This is one of the two front legs of a folding sawhorse; 120,000 are made a year, for use outdoors. Its datum is the hinge axis, 696 mm above the floor, where it turns on an 8 mm bush between plates 25.8 mm apart, under a flange 19 mm above the axis. Open, it leans 19.2° from vertical onto a foot whose sole takes up the last 3 mm and whose outer edge lies 255 mm out from the hinge. Down the leg, parallel to the hinge, come 8 mm pivots for a latch at 158 mm and a spreader at 343 mm. A rail lies on the outward face, held by M6 screws at 566 and 586 mm, each in a 10 mm sleeve that enters from the inward face and bears on the outward wall. At worst the foot carries 980 N up and 220 N inward, with the latch holding the leg.

The largest bending moment is at the latch pivot: 980 × 203 − 220 × 547 = 79 Nm. A 25 x 25 x 1 mm tube in S235 sees 113 MPa from it. Its width leaves 0.4 mm a side between the plates, enough for powder coat, and its flat faces seat the rail.

The three pivot holes are 8.3 mm, so they still pass an 8 mm shoulder once coated. They go through the side walls near the neutral axis, where they cost little strength. The rail holes are 6.4 mm, opened to 10.3 mm in the inward wall only, so that each sleeve passes in and clamps the outward wall alone.

The top is cut square 13 mm above the hinge; tilted, its corner reaches 16.4 mm, under the flange. The bottom is cut level, (696 − 3)/cos 19.2° = 734 mm down the axis.

The tube is sawn, drilled in a jig so that all holes share one datum, then powder coated.

The part in CadQuery (millimetres):

```python
"""Front leg."""

from math import asin, atan2, cos, degrees, hypot, radians, sin
import cadquery as cq

FOOTPRINT = 582
TUBE, TUBE_R = 25, 2
WALL = 1
M6_HOLE = 6.4
AXLE_HOLE = 8.3
PIVOT_Y, PIVOT_Z, LEG_TOP = 36, 696, 13
REACH = FOOTPRINT / 2 - PIVOT_Y
SPLAY = degrees(atan2(REACH, PIVOT_Z) - asin(TUBE / 2 / hypot(REACH, PIVOT_Z)))
SIN, COS = sin(radians(SPLAY)), cos(radians(SPLAY))
SOLE = 3  # of the foot plug
LEG_LENGTH = (PIVOT_Z - SOLE) / COS
LATCH_AT, LINK_AT, RAIL_AT, RAIL_PITCH = 158, 343, 576, 20
RAIL_HOLES = (-RAIL_PITCH / 2, RAIL_PITCH / 2)
SLEEVE_HOLE = 10.3


def tube(top, length, size=TUBE, wall=WALL, r=TUBE_R):
    plane = cq.Workplane("XY", origin=(0, 0, top))
    bore = size - 2 * wall
    outer = plane.rect(size, size).extrude(-length).edges("|Z").fillet(r)
    inner = plane.rect(bore, bore).extrude(-length).edges("|Z").fillet(r - wall)
    return outer.cut(inner)


def leg_pivots(latch):
    return [0, LATCH_AT, LINK_AT] if latch else [0, LINK_AT]


latch = True

below_foot = (
    cq.Workplane(cq.Plane((0, 0, -LEG_LENGTH), (1, 0, 0), (0, -SIN, COS)))
    .rect(4 * TUBE, 4 * TUBE)
    .extrude(-3 * TUBE)
)
axle_holes = (
    cq.Workplane("YZ")
    .pushPoints([(0, -s) for s in leg_pivots(latch)])
    .circle(AXLE_HOLE / 2)
    .extrude(TUBE, both=True)
)
rail_points = [(0, -RAIL_AT + s) for s in RAIL_HOLES]
rail_holes = (
    cq.Workplane("XZ")
    .pushPoints(rail_points)
    .circle(M6_HOLE / 2)
    .extrude(TUBE, both=True)
)
sleeve_holes = (
    cq.Workplane("XZ", origin=(0, TUBE / 2, 0))
    .pushPoints(rail_points)
    .circle(SLEEVE_HOLE / 2)
    .extrude(2 * WALL)
)

result = (
    tube(LEG_TOP, LEG_TOP + LEG_LENGTH + TUBE)
    .cut(below_foot)
    .cut(axle_holes)
    .cut(rail_holes)
    .cut(sleeve_holes)
)
```
